Design the rotor of an axial pump that draws a pool robot's water through its filters and throws it upward. It should move at least 14 m³/h at 2,800 rpm, turning anticlockwise seen from above.

Heights count upward from the duct's lower edge:
- Duct bore: 64 mm.
- Guard posts end 1.5 mm below the edge.
- Fixed outlet vanes begin at 28 mm. They and the duct are one piece, which twists out upward.
- The motor shaft is 8 mm across with its tip at 18 mm. A flat, 3 mm from the axis, runs 17 mm down from the tip, and the tip has an M4 thread.

The motor gives 0.25 N m continuously and 0.6 N m at its limit. Fine grit gets through the filter, and the water is chlorinated, 0 to 45 °C. Owners will reach the rotor from above to clear hair. 20,000 a year.

Flow fixes the blades. I take 61 mm over the tips, which leaves 1.5 mm to the duct for grit and shaft play, and a 14 mm hub. With a 48 mm lead the rotor sweeps 27.7 cm² × 48 mm × 2,800 rpm = 22 m³/h without slip, so 14 m³/h needs 63% of that.

Three screw blades of 92° each leave open gaps seen along the axis. A two-part mould can therefore form them without slides, its parting line climbing from one blade to the next. They are 2.4 mm thick along the axis. PP-GF30 is stiff enough for them and doesn't swell in pool water.

The hub runs from 2 to 20.5 mm. Between the blades the parting line climbs along it from 6 to 16 mm. A hub that was thickest at 11 mm and tapered both ways would catch each half of the mould by some 0.16 mm at the blades' ends. So this one is a plain 14 mm round from 4.9 to 17.1 mm, and tapers only beyond. Its bore has a flat that takes the torque and is parallel over the 6 mm next to the shaft's tip; below that it has draft. An M4 screw through the hub's top holds the rotor down, and its head stays clear of the vanes. One screw frees the rotor from above, once the vanes are out. That bares blades which the motor can still start, so the manual and a mark on the vanes' piece must tell owners to unplug the supply first.

CAD program (build123d, mm):

```python
"""Impeller. Three screw blades on a hub with a flat. z is up, and the duct's lower edge is at z = 184."""

import math
from build123d import *

LEAST_DRAFT = 0.6
SEAT_LENGTH = 6  # a moulded seat has no draft over this length
IMPELLER_D, IMPELLER_Z, IMPELLER_HUB, BLADES, BLADE_ARC, BLADE_LEAD, BLADE_T = 61, (186, 204.5), 14, 3, 92, 48, 2.4
BOX_Z = (38, 166)
BOX_WALL = 3.5
SHAFT_D = 8
SHAFT_FLAT = 3
PUMP_SHAFT = 43.5
CARRIER_FLANGE = (60, 4)
CEILING = BOX_Z[1] - BOX_WALL
PUMP_FACE_Z = CEILING - CARRIER_FLANGE[1]


def polar(r, degrees):
    return r * math.cos(math.radians(degrees)), r * math.sin(math.radians(degrees))


def blade_z(angle):
    """Height of a blade's middle at an angle from its centre line: the leading edge is the lower."""
    return IMPELLER_Z[0] + 9 - BLADE_LEAD * angle / 360


def helicoid(r0, r1, a0, a1, below, above, z=blade_z):
    """A screw surface between two angles, thickened downward and upward."""
    angles = [a0 + (a1 - a0) * k / 8 for k in range(9)]
    return Solid.make_loft([Wire.make_polygon([(*polar(r, a), z(a) + h) for r, h in ((r0, -below), (r1, -below), (r1, above), (r0, above))]) for a in angles])


(z0, z1), r, tip = IMPELLER_Z, IMPELLER_HUB / 2, PUMP_FACE_Z + PUMP_SHAFT
with BuildPart() as part:
    add([helicoid(r - 1, IMPELLER_D / 2, -BLADE_ARC / 2, BLADE_ARC / 2, BLADE_T / 2, BLADE_T / 2).rotate(Axis.Z, 360 * k / BLADES) for k in range(BLADES)])
    with BuildSketch(Plane.XZ):
        # no taper between the heights of the blades' ends, where the parting line climbs
        Polygon((0, z0), (r - 0.3, z0), (r, blade_z(BLADE_ARC / 2)), (r, blade_z(-BLADE_ARC / 2)), (r - 0.3, z1 - 0.6), (r - 0.9, z1), (0, z1), align=None)
    revolve(axis=Axis.Z)
    with BuildSketch(Plane.XY.offset(tip - SEAT_LENGTH)) as seat:
        Circle(SHAFT_D / 2 + 0.04)
        with Locations((SHAFT_FLAT + 2.04, 0)):
            Rectangle(4, SHAFT_D, mode=Mode.SUBTRACT)
    extrude(amount=SEAT_LENGTH, mode=Mode.SUBTRACT)
    extrude(seat.sketch, amount=z0 + SEAT_LENGTH - tip, taper=-LEAST_DRAFT, mode=Mode.SUBTRACT)
    with Locations((0, 0, z1)):
        Hole(2.25)

result = part.part
```
